First moving arm of a SCARA robot, from shoulder to elbow. Datum: shoulder axis, z = 0 on the base's top.

- Shoulder reducer: output faces up at z = 61, Ø85, sixteen M4 threads on Ø77; fixed body Ø113 below.
- Elbow reducer, at x = 300: output faces down at z = 16, Ø70, sixteen M3 on Ø62; fixed body Ø93 above. Output faces parallel within 0.02 mm.
- Both reducers are greased and must not leak.
- Room: z = 5 to 72. The folded forearm passes 61.9 mm from the centreline.
- Carries an M10 stop bolt underneath at x = 89. An arc-shaped steel stop slides 8 mm deep in the top, 51 to 82 mm from the elbow axis. It lies toward the shoulder, 21.1° to each side of the centreline, and moves 2.8° each way. A rubber buffer at each end, 58 to 82 mm from the axis, needs 9° of room; two M3 shoulder screws, 73 mm from the axis and 11° to each side, hold the stop down.
- Covers at both joints and both ends, four M3 each.
- Loads at the shoulder: 280 N·m bending at worst, 137 N·m slewing.
- 60 a year.

The section is constant from end to end, so the link is sawn from its own 6063 extrusion: a box 122 × 65 mm with 12 mm decks, 411 mm long. The sawn length weighs about 3.8 kg with its facing stock; a solid block would be 8.8.

Each reducer enters through one deck, by openings of Ø114 and Ø94, and bolts to the other. A 2 mm deep seat centres it and leaves 10 mm of deck. Alone, that deck would be near yield at 280 N·m, about 170 MPa; side walls and reducer ring share it. The larger opening just breaks out through the rounded lower corners, which is accepted.

An extrusion bows and twists. So each deck is extruded with a land 100 mm wide and 1 mm high, over the 65 mm, which is faced off and is not in the model. The top is faced first, and both seats are cut with that face as their datum. O-ring grooves in the seats keep the grease in, and a threaded plug hole on each axis lets it be filled.

The stop's pocket leaves 4 mm of the upper deck under it.

The model, in CadQuery:

```python
"""Inner link. Heights count from the base's foot: z = 214 here is the brief's z = 0."""

import math
import cadquery as cq

PITCH = {3: 0.5}
CLEAR = {3: 3.4, 4: 4.5}
LEAD_IN = 0.5

INNER_ARM = 300
STOP_BOLT, STOP_PLAY = 10, 0.2
J1_STOP_R = 89
J2_STOP_R = 57
J2_STOP_RADII = (51, 82)
J2_STOP_HALF = 21.1
J2_STOP_TRAVEL = 2.8
J2_STOP_CORNER = 2
J2_STOP_SUNK = 8
J2_BUFFER_RADII = (58, J2_STOP_RADII[1])
J2_BUFFER_ARC = 9
J2_GUIDE_R = 73
J2_GUIDE_ANGLES = (169, 191)
GUIDE_THREAD = (3, 6)

# Strain wave units: outside, output, output_pcd, link_o_ring
SIZE_25, SIZE_20 = (110, 85, 77, 65), (90, 70, 62, 52)
O_RING_CORD, O_RING_GROOVE = 1.5, (2, 1.15)
REGISTER_WALL = 1.5
LINK_BOTTOM, LINK_H, LINK_HALF, LINK_REAR, LINK_FRONT = 220, 65, 61, -60, INNER_ARM + 51
LINK_TOP, LINK_MID = LINK_BOTTOM + LINK_H, LINK_BOTTOM + LINK_H / 2
LINK_L = LINK_FRONT - LINK_REAR
LINK_BAND, LINK_SHOULDER, LINK_CORNER_R = 6, 57.5, 8
LINK_DECK, LINK_CELL_HALF, LINK_CELL_R, LINK_SEAT, LINK_SEAT_CLEAR = 12, 55, 5, 10, 0.5
CAP_L = 124
CAP_J1_X, CAP_J2_X = LINK_REAR + CAP_L / 2, LINK_FRONT - CAP_L / 2
CAP_SCREWS = (2 * 55, 2 * 43, 2, 2)
END_CAP_SCREWS = (2 * 50, 2 * 26, 2, 2)
PLUG_THREAD = 12


def top(z, x=0):
    return cq.Workplane("XY", origin=(x, 0, z))


def under(z, x=0):
    return cq.Workplane(cq.Plane((x, 0, z), (1, 0, 0), (0, 0, -1)))


def facing(origin, way, across=(0, 1, 0)):
    return cq.Workplane(cq.Plane(origin, across, way))


def polar(r, angle, x=0):
    return x + r * math.cos(math.radians(angle)), r * math.sin(math.radians(angle))


def cutter(profile):
    return cq.Workplane("XZ").polyline(profile).close().revolve(360, (0, 0, 0), (0, 1, 0)).val()


def drill(points, d, depth):
    return points.circle(d / 2).extrude(-depth)


def tap(points, d, depth):
    """A blind thread has three pitches of core hole under it."""
    r, core, floor = d / 2, (d - PITCH[d]) / 2, -depth - 3 * PITCH[d]
    tool = cutter([(0, 0), (r, 0), (r, -depth), (core, -depth), (core, floor), (0, floor - 0.6 * core)])
    return points.eachpoint(lambda loc: tool.moved(loc), True)


def reducer_seat(face, unit):
    """The way in through one deck, the seat with a lead-in in the other, and its O-ring groove."""
    outside, output, _, link_o_ring = unit
    way = (outside + 2 * REGISTER_WALL) / 2 + LINK_SEAT_CLEAR
    deck, seat = LINK_DECK - LINK_H, LINK_SEAT - LINK_H
    width, depth = O_RING_GROOVE
    inner = (link_o_ring + O_RING_CORD - width) / 2
    tool = cutter(
        [
            (0, 0),
            (way, 0),
            (way, deck),
            (output / 2 + LEAD_IN, deck),
            (output / 2, deck - LEAD_IN),
            (output / 2, seat),
            (inner + width, seat),
            (inner + width, seat - depth),
            (inner, seat - depth),
            (inner, seat),
            (0, seat),
        ]
    )
    return cq.Workplane(obj=tool.moved(face.plane.location))


def stop_pocket(radii, half):
    """Part of a ring, that many degrees to each side of -x, with rounded corners and play all round."""
    inner, outer = radii
    floor = top(LINK_TOP - J2_STOP_SUNK, INNER_ARM)
    apex = STOP_PLAY / math.sin(math.radians(half))
    wedge = (
        floor.polyline([(apex, 0), polar(2 * outer, 180 - half, apex), polar(2 * outer, 180 + half, apex)])
        .close()
        .extrude(J2_STOP_SUNK)
    )
    return (
        top(LINK_TOP - J2_STOP_SUNK, INNER_ARM)
        .circle(outer + STOP_PLAY)
        .circle(inner - STOP_PLAY)
        .extrude(J2_STOP_SUNK)
        .intersect(wedge)
        .edges("|Z")
        .fillet(J2_STOP_CORNER + STOP_PLAY)
    )


rear = (LINK_REAR, 0, LINK_MID)
link = (
    cq.Workplane("YZ", origin=rear)
    .polyline(
        [
            (LINK_SHOULDER, -LINK_H / 2),
            (LINK_HALF, -LINK_BAND),
            (LINK_HALF, LINK_BAND),
            (LINK_SHOULDER, LINK_H / 2),
            (-LINK_SHOULDER, LINK_H / 2),
            (-LINK_HALF, LINK_BAND),
            (-LINK_HALF, -LINK_BAND),
            (-LINK_SHOULDER, -LINK_H / 2),
        ]
    )
    .close()
    .extrude(LINK_L)
    .edges("|X")
    .edges("<Z or >Z")
    .fillet(LINK_CORNER_R)
)
cell = (
    cq.Workplane("YZ", origin=rear)
    .rect(2 * LINK_CELL_HALF, LINK_H - 2 * LINK_DECK)
    .extrude(LINK_L)
    .edges("|X")
    .fillet(LINK_CELL_R)
)
link = link.cut(cell)

# Each reducer enters through one deck and is piloted in the other
link = link.cut(reducer_seat(under(LINK_BOTTOM), SIZE_25))
link = link.cut(reducer_seat(top(LINK_TOP, INNER_ARM), SIZE_20))

# The steel stop's way, and the longer and narrower room of its buffers
link = link.cut(stop_pocket(J2_STOP_RADII, J2_STOP_HALF + J2_STOP_TRAVEL - math.degrees(STOP_PLAY / J2_STOP_R)))
link = link.cut(stop_pocket(J2_BUFFER_RADII, J2_STOP_HALF + J2_BUFFER_ARC))

guides = [polar(J2_GUIDE_R, angle) for angle in J2_GUIDE_ANGLES]
holes = [
    # Top
    drill(top(LINK_TOP).polarArray(SIZE_25[2] / 2, 0, 360, 16), CLEAR[4], LINK_SEAT),
    drill(top(LINK_TOP), PLUG_THREAD, LINK_DECK),
    drill(top(LINK_TOP - J2_STOP_SUNK, INNER_ARM).pushPoints(guides), GUIDE_THREAD[0], LINK_DECK - J2_STOP_SUNK),
    tap(top(LINK_TOP, CAP_J1_X).rarray(*CAP_SCREWS), 3, 8),
    # Underside
    drill(under(LINK_BOTTOM, INNER_ARM).polarArray(SIZE_20[2] / 2, 0, 360, 16), CLEAR[3], LINK_SEAT),
    drill(under(LINK_BOTTOM, INNER_ARM), PLUG_THREAD, LINK_DECK),
    drill(under(LINK_BOTTOM, J1_STOP_R), STOP_BOLT, LINK_DECK),
    tap(under(LINK_BOTTOM, CAP_J2_X).rarray(*CAP_SCREWS), 3, 8),
    # Ends
    tap(facing((LINK_FRONT, 0, LINK_MID), (1, 0, 0)).rarray(*END_CAP_SCREWS), 3, 8),
    tap(facing((LINK_REAR, 0, LINK_MID), (-1, 0, 0), (0, -1, 0)).rarray(*END_CAP_SCREWS), 3, 8),
]
for tools in holes:
    link = link.cut(tools)

result = link
```
